When a robot vacuum tips back on a threshold, a small wheel should keep its dust bin from scraping the floor. It turns on a fixed 2 mm steel pin, 8.5 mm above the floor and 1.5 mm below the bin's underside. The fork's cheeks are 4.6 mm apart, and the slot leaves 4.4 mm above the pin's axis and 4.5 mm ahead of it. In normal driving the wheel must hang clear of the floor. If both drive wheels lose contact, it carries about 9 N. It runs in dust, nobody oils it, and it must not mark wooden floors. 200,000 a year are wanted.

Dry running on a steel pin in dust points to acetal, which slides without grease and is kind to floors. The load is small: 9 N on a 2 mm pin over 4.2 mm is about 1 MPa.

A diameter of 8 mm uses the slot and keeps 0.4 mm free above. The wheel then hangs 4.5 mm over the floor in normal driving and touches well before the bin does. It is 4.2 mm wide, with 0.2 mm to each cheek, and its bore is 2.2 mm so that fine dust doesn't jam it.

The tread is slightly crowned, 8 mm in the middle and 7.8 mm toward the sides. That gives the mould its draft from a parting line at the crown, and the rounded edges don't cut into wood.

The gate stays off the tread and lies on the wheel's side, where a leftover stub would rub on the fork. A groove 0.5 mm deep takes the gate. The other side has the same groove, so the wheel fits either way round.

CAD program (build123d, mm):

```python
"""Tail roller, drawn lying on its side: z runs along the pin, and the origin is the middle of the wheel."""

import math
from functools import cache
from build123d import *

DRAFT = 0.5
SHUT_OFF = 4  # degrees by which the walls of the gate's grooves lean
GATE_ROOM = 0.5  # for what is left of a gate on a face that turns
TAIL_D = 8
TAIL_GATE = (2.3, 0, 2.1 - GATE_ROOM)  # on the tail roller's side


def outline(*points):
    """A face through points; a third number rounds that corner."""
    area = sum(a[0] * b[1] - b[0] * a[1] for a, b in zip(points, points[1:] + points[:1]))
    face = Face(Wire.make_polygon([p[:2] for p in points[::1 if area > 0 else -1]]))
    return rounded(face, *[p for p in points if len(p) > 2 and p[2] > 0])


def rounded(face, *corners):
    """Rounds the corner nearest to each (x, y, radius)."""
    for x, y, radius in corners:
        face = face.fillet_2d(radius, [min(face.vertices(), key=lambda v: math.hypot(v.X - x, v.Y - y))])
    return face


def disc(d, x=0, y=0):
    return Face(Wire.make_circle(d / 2, Plane((x, y, 0))))


def prism(sketch, start, end, draft=DRAFT, along="z"):
    """Solids that have the sketch's size at start and narrow toward end. Along x the sketch is (y, z), along y it is (x, z)."""
    plane, way = {"x": (Plane.YZ, 1), "y": (Plane.XZ, -1), "z": (Plane.XY, 1)}.get(along) if isinstance(along, str) else (along, 1)
    start, end, solids = way * start, way * end, []
    for face in [f for s in (sketch if isinstance(sketch, list) else [sketch]) for f in s.faces()]:
        solid = Solid.extrude(face.translate((0, 0, start)), (0, 0, end - start))
        if draft:
            solid = solid.draft([f for f in solid.faces() if abs(f.normal_at().Z) < 0.001], Plane((0, 0, start), z_dir=(0, 0, end - start)), draft)
        solids.append(solid.moved(plane.location))
    return solids


def spun(sketch, x=0, y=0):
    """The sketch (radius, z) turned about an upright axis."""
    return Solid.revolve(sketch.moved(Plane.XZ.location), 360, Axis.Z).translate((x, y, 0))


def pocket(sketch, start, end, draft=DRAFT, along="z"):
    add(prism(sketch, start, end, draft, along), mode=Mode.SUBTRACT)


@cache
def make_tail_roller():
    with BuildPart() as roller:
        add(spun(outline((1.1, -2.1), (TAIL_D / 2 - 0.1, -2.1, 0.8), (TAIL_D / 2, 0), (TAIL_D / 2 - 0.1, 2.1, 0.8), (1.1, 2.1))))
        for s in (1, -1):  # a groove in each side, one of which holds the gate
            pocket(disc(2 * TAIL_GATE[0] + 1.5) - disc(2 * TAIL_GATE[0] - 1.5), s * 2.1, s * TAIL_GATE[2], SHUT_OFF)
    return roller.part


result = make_tail_roller()
```
